Wanted, 100,000 a year: the last gear of a toy's leg drive, turning at 81 rpm about an upright axis. An acetal pinion drives it (10 teeth, module 0.5, shift +0.3) at 11 mm centres, between heights 26.2 and 29.2 mm above the floor, and the reduction is 3.4 to 1. It runs in an ABS collar of 11.6 mm bore from 22.5 to 26.05, round a fixed sleeve 8 mm across that rises from a fixed roof at 20.4, and another gear turns just above 29.1. Below the collar, down to 20.9, it must turn a cam through two opposed sprung teeth that point inward to radius 5.3 with flanks at 45 degrees; they should yield by 0.3 mm and click over when the cam is held, at about 30 N mm.

Gear, bearing and clutch half lie on one axis, so they are one moulding. PA6 runs against acetal both at the pinion and at the sprung teeth.

- The ratio gives 34 teeth. A shift of −0.3 balances the pinion's and keeps the centres at 11. At slip the tooth force is only 30 / 8.5 = 3.5 N.
- The toothed rim is 2.9 high and rests on the collar's top. The 11.4 journal below it has 0.2 of play. It rubs at only 0.05 m/s, which plain ABS should bear.
- The lower end has twelve flutes, an even number so that both opposed teeth drop in together. The crests lie at radius 5.6, which gives the 0.3 yield.
- The bore widens from 8.5 at the top to about 8.7 at the foot. It clears the sleeve all the way and draws off its core.

The model, in CadQuery:

```python
"""Cam gear. It rests on the chassis' collar, and its fluted end reaches down between the cam's spring bars"""

import math
import cadquery as cq

DRAFT = 0.6
MODULE = 0.5
BACKLASH = 0.1
GEAR = (34, -0.3)
CAM_GEAR_Z, CAM_JOURNAL_D, CAM_GEAR_BORE = (26.1, 29), 11.4, 8.6  # it runs in the collar and clears the fixed sleeve
CAM_WEB_Z = 20.9
FLUTES, FLUTE_R, FLUTE_FOOT = 12, (5.25, 5.6), 0.3  # radius of root and crest; width at the root, with flanks of 45 degrees
DECK_Z = 22.5


def post(at, d, z0, z1, draft=DRAFT):
    """A round boss or hole from z0 to z1, where it is narrowest and d across."""
    height = abs(z1 - z0)
    wide = d / 2 + height * math.tan(math.radians(draft))
    cone = cq.Solid.makeCone(wide, d / 2, height, cq.Vector(at[0], at[1], z0), cq.Vector(0, 0, z1 - z0))
    return cq.Workplane(obj=cone)


def polar(radius, degrees):
    return radius * math.cos(math.radians(degrees)), radius * math.sin(math.radians(degrees))


def involute(angle):
    return math.tan(angle) - angle


def half_tooth(module, gear, radius):
    """Half the angle that a 20 degree involute tooth takes up at that radius."""
    teeth, shift = gear
    pressure = math.radians(20)
    base = module * teeth / 2 * math.cos(pressure)
    thick = module * (math.pi / 2 + 2 * shift * math.tan(pressure)) - BACKLASH / 2
    return thick / (module * teeth) + involute(pressure) - involute(math.acos(min(base / radius, 1)))


def spur(module, gear, z0, z1):
    """A spur gear from z0 to z1, with a tooth on +x."""
    teeth, shift = gear
    pitch = module * teeth / 2
    root, tip = pitch - module * (1.2 - shift), pitch + module * (1 + shift)
    while 2 * tip * half_tooth(module, gear, tip) < 0.26 * module:
        tip -= 0.01
    foot = max(pitch * math.cos(math.radians(20)), root + 0.05)
    flank = lambda radius, side: polar(radius, side * math.degrees(half_tooth(module, gear, radius)))
    radii = [foot + (tip - foot) * k for k in (0, 0.15, 0.4, 0.7, 1)]
    tooth = (
        cq.Workplane("XY", origin=(0, 0, z0))
        .moveTo(*flank(root - 0.2, -1))
        .lineTo(*flank(foot, -1))
        .spline([flank(r, -1) for r in radii[1:]], includeCurrent=True)
        .lineTo(*flank(tip, 1))
        .spline([flank(r, 1) for r in radii[-2::-1]], includeCurrent=True)
        .lineTo(*flank(root - 0.2, 1))
        .close()
        .extrude(z1 - z0)
    )
    wheel = cq.Workplane("XY", origin=(0, 0, z0)).circle(root).extrude(z1 - z0)
    for i in range(teeth):
        wheel = wheel.union(tooth.rotate((0, 0, 0), (0, 0, 1), 360 / teeth * i))
    return wheel


def flute(root, crest):
    """Corners of a flute of the clutch on +y, or of the tooth that lies in it, between two distances from the axis."""
    half = lambda y: FLUTE_FOOT / 2 + y - FLUTE_R[0]
    return (-half(root), root), (half(root), root), (half(crest), crest), (-half(crest), crest)


foot, step = CAM_WEB_Z - 0.3, DECK_Z
gear = (
    cq.Workplane("XY", origin=(0, 0, foot))
    .circle(FLUTE_R[1])
    .extrude(step - foot)
    .faces("<Z")
    .chamfer(0.3)
)
groove = (
    cq.Workplane("XY", origin=(0, 0, foot))
    .polyline(flute(FLUTE_R[0], FLUTE_R[1] + 0.1))
    .close()
    .extrude(step - foot)
)
for i in range(FLUTES):
    gear = gear.cut(groove.rotate((0, 0, 0), (0, 0, 1), 360 / FLUTES * i))
gear = gear.union(post((0, 0), CAM_JOURNAL_D, CAM_GEAR_Z[0], step)).union(spur(MODULE, GEAR, *CAM_GEAR_Z))
gear = gear.cut(post((0, 0), CAM_GEAR_BORE - 0.1, foot, CAM_GEAR_Z[1]))

result = gear
```
